- Closes the top of a drone's fin and carries the rudder's upper bearing.
- Datum: the rudder's hinge axis at the top edge of the fin's skins. The axis leans 7.5° aft.
- Section there: leading edge 82 mm ahead of the axis, trailing edge 55 mm behind. The leading edge comes 0.3 mm closer to the axis for each millimetre of height.
- The skins are 0.5 mm thick and end 5 mm ahead of the axis. The rudder turns between their edges, ±25°, with a round nose of 6.5 mm radius about the axis, and ends level with the datum.
- A spruce strip closes the skins from 7.5 to 11.5 mm ahead of the axis, and ends 1 mm below the datum.
- A 12 mm spar arrives 48 mm ahead of the axis, tilted 13° to it, and ends 7 mm above the datum.
- The rudder's 4 mm rod rises 12 mm above the datum and turns.
- Foam is poured into the fin once this part is on; air and surplus foam need a way out.
- Bearing load: about 2 N. Outdoors. 24 a year.

A partly hollow aerofoil cap with two bores at different angles is simple to sinter in PA12 and awkward any other way. It sits at the highest point of the aircraft and far aft, so I save weight where I can: ahead of the hinge it is hollow up to 16 mm above the datum, with a 1.3 mm wall.

The top is cut level with the ground, so the cap stands about 19 mm high at the front and 36 mm at the back. A 10 mm spigot fits under the skins and is bonded to them. The spar ends in a 12.2 mm bore with a 15 mm sleeve round it.

Behind the hinge the cap starts 1 mm above the rudder, which keeps the rudder free. The cap stays solid round the rod's 4.3 mm bore, which is 0.5 mm deeper than the rod reaches. Two 8 mm holes in the spigot's end let air and surplus foam escape into the hollow. Closed, the hollow would take only about 20 cm³ and let nothing out of the fin, so an 8 mm vent leads from it through the cap's top, 60 mm ahead of the axis and clear of the spar's sleeve. After the pour the foam is scraped out of the vent, and filler closes it flush against the rain.

CAD program (CadQuery, mm):

```python
"""Fin tip. X runs up the hinge axis and Y aft; the brief's datum lies at x = 550."""

import math
import cadquery as cq

SHELL, SLIDE, GLUE = 1.3, 0.3, 0.2  # sintered pieces: wall, and play of a sliding and of a bonded bore
SKIN = 0.5
SKIN_GLUE = 0.15
SPIGOT = 10
INNER = SKIN + SKIN_GLUE
TAIL_FOIL = (0.04, 0.075)
WEDGE, WEDGE_ANGLE, BLUNT = 67, 6.3, 0.5  # the straight rear of every section
VANE = 272
VANE_CHORD = 55
VANE_GAP = 6
HINGE_RUN = 2 * VANE + VANE_GAP
ROD_D = 4
ROD_IN = 12
ROD_FLOAT = 0.5
FALSE_SPAR = (7.5, 11.5)  # ahead of the hinge
FIN_AT, FIN_SWEEP, FIN_NOSE, FIN_TOP = (0, 1254, 595), 7.5, (248, 82), 1169
FIN_SPAR = dict(y=-175, lean=13, d=12, start=-165, end=572)
HOLLOW, HOLLOW_BACK, OUTLETS, VENT = 16, -5, (-66, -26), -60


def sin(a):
    return math.sin(math.radians(a))


def cos(a):
    return math.cos(math.radians(a))


def tan(a):
    return math.tan(math.radians(a))


def slab(x, y, z):
    """A box between two values on each axis."""
    return (
        cq.Workplane("XY")
        .box(x[1] - x[0], y[1] - y[0], z[1] - z[0], centered=False)
        .translate((x[0], y[0], z[0]))
    )


def both(v):
    return -v, v


ALL = both(2500)


def surface(x, side, wall=0):
    """The upper (side 1) or lower surface of the fin at x: the poles of its curved front, and a function for the points of its straight rear."""
    nose_y = (FIN_NOSE[0] - FIN_NOSE[1]) / HINGE_RUN * x - FIN_NOSE[0]
    chord = VANE_CHORD - nose_y
    front = chord - WEDGE

    def rear(y):
        return y, side * (BLUNT + (VANE_CHORD - y) * tan(WEDGE_ANGLE) - wall / cos(WEDGE_ANGLE))

    poles = [
        (nose_y + wall, 0),
        (nose_y + wall, side * (TAIL_FOIL[0] * chord - 1.5 * wall)),
        (nose_y + 0.22 * front, side * (TAIL_FOIL[1] * chord - 0.7 * wall)),
        rear(nose_y + 0.55 * front),
        rear(nose_y + front),
    ]
    return poles, rear


def aerofoil(x, wall, end):
    """A whole section, cut off square at y = end."""
    (upper, above), (lower, below) = surface(x, 1, wall), surface(x, -1, wall)
    return (
        cq.Workplane("YZ", origin=(x, 0, 0))
        .bezier(upper)
        .lineTo(*above(end))
        .lineTo(*below(end))
        .lineTo(*lower[-1])
        .bezier(lower[::-1])
        .close()
        .val()
    )


def tail_body(start, end, wall=0, back=VANE_CHORD):
    return cq.Workplane(obj=cq.Solid.makeLoft([aerofoil(x, wall, back) for x in (start, end)]))


def fin_spar_rod(start, end, d):
    """A cylinder on the axis of the fin's spar."""
    lean = FIN_SPAR["lean"]
    axis = cq.Plane(origin=(0, FIN_SPAR["y"], 0), xDir=(0, 0, 1), normal=(cos(lean), sin(lean), 0))
    return cq.Workplane(axis).workplane(offset=start).circle(d / 2).extrude(end - start)


# everything above the top of the fin, which is level while the hinge is swept
beyond = (
    cq.Workplane(
        cq.Plane(
            origin=((FIN_TOP - FIN_AT[2]) / cos(FIN_SWEEP), 0, 0),
            xDir=(0, 0, 1),
            normal=(cos(FIN_SWEEP), -sin(FIN_SWEEP), 0),
        )
    )
    .rect(600, 600)
    .extrude(200)
)

spigot = tail_body(HINGE_RUN - SPIGOT, HINGE_RUN, INNER, -FALSE_SPAR[1] + 0.2).cut(
    slab(ALL, (-FALSE_SPAR[1] - 0.5, 0), ALL)
)

# What stays solid in the hollow tip: its wall beside the vane, a post round the hinge rod, and a sleeve round the spar.
room = (
    tail_body(HINGE_RUN + 2, HINGE_RUN + HOLLOW, SHELL, HOLLOW_BACK)
    .union(tail_body(HINGE_RUN - SPIGOT + SHELL, HINGE_RUN + 3, INNER + SHELL, -FALSE_SPAR[1]))
    .cut(slab((0, HINGE_RUN + 2.5), (-FALSE_SPAR[1] - 2, 99), ALL))
    .cut(slab((0, HINGE_RUN + ROD_IN + 3), both(4), ALL))
    .cut(fin_spar_rod(0, FIN_SPAR["end"] + 2, FIN_SPAR["d"] + 3))
)

outlets = (
    cq.Workplane("YZ", origin=(HINGE_RUN - SPIGOT, 0, 0))
    .pushPoints([(y, 0) for y in OUTLETS])
    .circle(8 / 2)
    .extrude(3)
)
# from the hollow through the top; filled after the pour
vent = cq.Workplane("YZ", origin=(HINGE_RUN + HOLLOW - 1, VENT, 0)).circle(8 / 2).extrude(20)

fin_spar_bore = fin_spar_rod(FIN_SPAR["start"], FIN_SPAR["end"], FIN_SPAR["d"] + GLUE)
hinge_bore = cq.Workplane("YZ").circle((ROD_D + SLIDE) / 2).extrude(HINGE_RUN + ROD_IN + ROD_FLOAT)

result = (
    tail_body(HINGE_RUN, HINGE_RUN + HOLLOW + 45)
    .cut(beyond)
    .union(spigot)
    .cut(room)
    .cut(outlets)
    .cut(vent)
    .cut(fin_spar_bore)
    .cut(hinge_bore)
    .cut(slab((0, HINGE_RUN + 1), (-FALSE_SPAR[0], 99), ALL))
)
```
